A small three-way gas valve has a steel ball that must be sealed, guided and held with a little friction. Two seats enclose it, one from behind and one from the front. Each valve uses two, so 600 are needed a year. Sizes are from the ball's centre.

- The ball is 7 mm in diameter. A 4.96 mm stem leaves it toward the front, and its own gas bore is 2.4 mm.
- The cavity is 9 mm in diameter. Its floor lies 4.5 mm behind the centre.
- A bolt with an 8.6 mm nose presses from the front, 4.5 mm from the centre.
- Gas ways enter from left and right, lined by fixed 3.02 mm sleeves that end 3.6 mm from the centre. The rear way is 2.4 mm.
- Shut, the ball's bore points up, midway between the side ways.
- Up to 0.7 bar gauge outside, vacuum inside; air, argon or oxygen.
- No grease. The lever should turn with about 0.3 N m.

PTFE seals against polished steel without grease and bears oxygen, so one material does for seat, stem packing and brake.

A single ring could not be passed over the ball. The seat is therefore split through the ball's centre, and one shape serves front and rear. Each is a cup 9 mm in diameter and 4.5 high, hollowed to the ball's 3.5 radius. Two fill the 9 mm between cavity floor and bolt, so tightening the bolt squeezes them onto the ball.

The 5 mm bore lets the stem through. Above the ball it leaves a collar 2 mm long, which the bolt presses against the stem as a packing.

Half of each 3 mm side port is milled into the cup's open face. The sleeves lie in these ports and reach 0.9 mm into the wall, so the seats can't turn with the ball. With the valve shut, 90 - 20 - 25 = 45 degrees of seat lie between the ball's bore and either port, about 2.7 mm of sealing face. The joint between the cups runs along it, so the bolt must press that shut too. The narrowest seal lies behind: the rear cup's 5 mm bore is open to the rear way and its vacuum, and only 90 - 25 - 46 = 19 degrees of seat, about 1.2 mm, part it from either port. That strip must be free of nicks.

CAD program (OpenSCAD, mm):

```openscad
// Ball seat.

$fn = 96;

BALL_D = 7;
SEAT_D = 9;
SEAT_H = 4.5;
SEAT_PORT = 3;
BALL_STEM_BORE = 5;

eps = 0.01;

module seat() {
    difference() {
        cylinder(d = SEAT_D, h = SEAT_H);
        translate([0, 0, -eps])
            cylinder(d = BALL_STEM_BORE, h = SEAT_H + 2 * eps);
        sphere(d = BALL_D);
        rotate([0, 90, 0])
            cylinder(d = SEAT_PORT, h = 2 * SEAT_D, center = true);
    }
}

seat();
```
